A small robot carries a load platform on four posts, and I need the post. Take its lower seat as the datum. Below it is a steel standoff with an M3 thread, 8 mm deep. The platform's underside is at 36 mm; the platform is 2.5 mm thick, and M2.5 × 6 socket screws with 4.5 mm heads come down through it.

The load is up to 12 N straight down on a post. Falls are worse. The 21 g platform is screwed to only two of the posts, so at an assumed 50 g each of those takes 5 N sideways at its middle, 37 mm above the seat. The car is used indoors, and the posts are in plain view. They are fitted by hand with a small spanner. Quantity: 8,000 a year.

Bending at the foot decides this part: 5 N × 37 mm = 185 N mm from the platform, plus about 50 N mm from the 5.5 g of post above the seat, also at 50 g. I use hexagon bar, 4.7 mm across flats, in free-cutting brass C360. It needs no milling for the spanner, and turns and threads quickly.

The stud is M3, 6 mm long. Under the shoulder I cut a smooth neck of 2.35 mm, just below the thread's root, with a 0.4 mm radius, so the bending falls on a rounded surface and not on a thread. Its section modulus is 1.27 mm³, which gives about 185 MPa; half-hard bar yields near 300. An M2.5 stud, with a root of 1.95 mm, would see about 320 MPa.

At the top there is little bending, so M2.5 is enough and leaves 1.1 mm of wall at the flats. It is tapped 6 mm deep in an 8 mm hole, and the platform's screw enters 3.5 mm. Both ends of the hexagon are chamfered.

The part in CadQuery (millimetres):

```python
"""Post. An M3 stud below, where a fall bends it most, and an M2.5 thread above."""

import math
import cadquery as cq

M2_5, M3 = 2.5, 3
PITCH = {M2_5: 0.45, M3: 0.5}
POST_AF, POST_L, POST_STUD, POST_TAP, POST_DRILL = 4.7, 36, 6, 6, 8
POST_NECK, POST_NECK_L, POST_NECK_R, POST_RAMP = 2.35, 1.5, 0.4, 0.6  # the M3 stud's undercut, just below the thread's root

corner, core = POST_AF / math.sqrt(3), M2_5 - PITCH[M2_5]
section = (
    cq.Workplane("XZ")
    .moveTo(0, -POST_STUD)
    .lineTo(M3 / 2 - PITCH[M3], -POST_STUD)
    .lineTo(M3 / 2, PITCH[M3] - POST_STUD)
    .lineTo(M3 / 2, -POST_NECK_L)
    .lineTo(POST_NECK / 2, POST_RAMP - POST_NECK_L)
    .lineTo(POST_NECK / 2, -POST_NECK_R)
    .tangentArcPoint((POST_NECK_R, POST_NECK_R))
    .lineTo(corner - 0.5, 0)
    .lineTo(corner + 0.1, 0.6)
    .lineTo(corner + 0.1, POST_L - 0.6)
    .lineTo(corner - 0.5, POST_L)
    .lineTo(M2_5 / 2, POST_L)
    .lineTo(M2_5 / 2, POST_L - POST_TAP)
    .lineTo(core / 2, POST_L - POST_TAP)
    .lineTo(core / 2, POST_L - POST_DRILL)
    .lineTo(0, POST_L - POST_DRILL - 0.6)
    .close()
)
hexagon = cq.Workplane("XY").workplane(offset=-POST_STUD).polygon(6, 2 * corner).extrude(POST_STUD + POST_L)
post = section.revolve(360, (0, 0, 0), (0, 1, 0)).intersect(hexagon)

result = post
```
